One level piece in a water cannon's turning head joins its water casting, pan drive, main board and shell.
- Datum: pan axis; x forward, y left, angles from x.
- It is clamped round a 76 mm spigot, between the casting's 100 mm flange and the foot of the wheel housing, by four M4 screws on radius 45.5, at 45, 130, 230 and 310°.
- Shell pillars, M4: x 61 and −81, y ±80.
- Pan drive: two 6.4 mm clinch nuts at x ±22, y −66.5. At stall it pushes 354 N along x, 130 N along −y and 84 N up or down, 21.5 above its foot, and may back off 0.2.
- Board: six 4.2 mm standoffs at x −64, 1 and 44, y 46 and 98.
- Two M8 switches on radius 60 at 146 and 184°; a 4.2 mm spring post on radius 68 at 165°.
- A 20 mm grommet at (−83, 22); other leads pass behind, and one in front, near (61, −36).
- Room: x −105 to 72, but only from −96 where y is beyond ±50; y ±104; corners rounded, radius 34 about x −62 and 42, y ±70; x only to 57 where y is within ±30.

Everything here fastens to one plane, so a flat plate does it, with every hole laser-cut in one go and no bends. I choose 5052-H32 aluminium: it is light, it doesn't rust, and it takes clinched nuts.

The pan drive sets the thickness. Its push tries to rock the plate and open the gear mesh. At 4 mm I estimate that the worm backs off 0.1, still to be tested; 3 mm would have only 42% of the bending stiffness.

The centre hole is 76.3, a loose fit on the spigot, since the screws do the clamping. The M4 holes are 4.5.

The outline goes only where something is fastened. Four corners reach out to the pillars, and the front edge stays at x 53, 4 short of the barrel's slot. The rear edge is drawn in to x −72 so that leads can pass, with a nose to −98 for the grommet. A window of 84 x 34 under the board takes out another 30 g.

The part in build123d (millimetres):

```python
"""Deck."""

from functools import cache
from math import cos, radians, sin
from build123d import *

HOUSING_X = -10  # the shell's middle lies behind the pan axis
PILLARS = [(sx * 71, sy * 80) for sx in (1, -1) for sy in (1, -1)]
CLEAR = {3: 3.4, 4: 4.5, 6: 6.6}
PAN_SOCKET_D = 76
DECK_T = 4
DECK_SCREW_R = 45.5
ARM_ANGLE = 165
WORM_M = 1
WHEEL_TEETH = 70
WORM_D = 14
WORM_CENTRES = (WORM_M * WHEEL_TEETH + WORM_D) / 2 + 0.02
SWITCH_HOLE = 8.3
WORM_Y = -WORM_CENTRES
BRACKET_PORTS = [(-22, -24.5), (22, -24.5)]
PAN_SWITCH_R = 60
PAN_SWITCH_ANGLE = 19
POST_RS = (46, 68)
MAIN_AT = (HOUSING_X, 72)
MAIN_SPOTS = [(x, y) for x in (-54, 11, 54) for y in (-26, 26)]
GROMMET_AT, GROMMET_D = (-83, 22), 20


def polar(centre, r, angle):
    return centre[0] + r * cos(radians(angle)), centre[1] + r * sin(radians(angle))


def outline(points, plane=Plane.XZ):
    """A closed figure through the points."""
    with BuildSketch(plane) as figure:
        with BuildLine():
            Polyline(*points, close=True)
        make_face()
    return figure.sketch


DECK_ANGLES = (45, 130, 230, 310)  # deck and wheel housing fit one way only
DECK_SCREWS = [polar((0, 0), DECK_SCREW_R, angle) for angle in DECK_ANGLES]
DECK_PILLARS = [(x + HOUSING_X, y) for x, y in PILLARS]
BRACKET_NUTS = [(x, y + WORM_Y) for x, y in BRACKET_PORTS]
PAN_SWITCH_SPOTS = [polar((0, 0), PAN_SWITCH_R, ARM_ANGLE + way * PAN_SWITCH_ANGLE) for way in (1, -1)]
DECK_STANDOFFS = [(MAIN_AT[0] + x, MAIN_AT[1] + y) for x, y in MAIN_SPOTS]
POST_SPOT = polar((0, 0), POST_RS[1], ARM_ANGLE)
DECK_OUTLINE = [(-88, -87), (68, -87), (68, -72), (53, -62), (53, 62), (68, 72), (68, 87), (49, 103), (-69, 103), (-88, 87), (-88, 72), (-72, 62), (-72, 39), (-98, 35), (-98, 9), (-72, 5),
                (-72, -62), (-88, -72)]
DECK_WINDOW = (84, 34)


def deck_figure():
    with BuildSketch() as figure:
        add(outline(DECK_OUTLINE, Plane.XY))
        fillet(figure.vertices(), 6)
        Circle(PAN_SOCKET_D / 2 + 0.15, mode=Mode.SUBTRACT)
        with Locations(MAIN_AT):
            RectangleRounded(*DECK_WINDOW, 6, mode=Mode.SUBTRACT)
        for spots, d in ((DECK_SCREWS + DECK_PILLARS, CLEAR[4]), (BRACKET_NUTS, 6.4), (PAN_SWITCH_SPOTS, SWITCH_HOLE), (DECK_STANDOFFS + [POST_SPOT], 4.2), ([GROMMET_AT], GROMMET_D)):
            with Locations(spots):
                Circle(d / 2, mode=Mode.SUBTRACT)
    return figure.sketch


@cache
def make_deck():
    with BuildPart() as piece:
        extrude(deck_figure(), amount=DECK_T, dir=(0, 0, 1))
    return piece.part


result = make_deck()
```
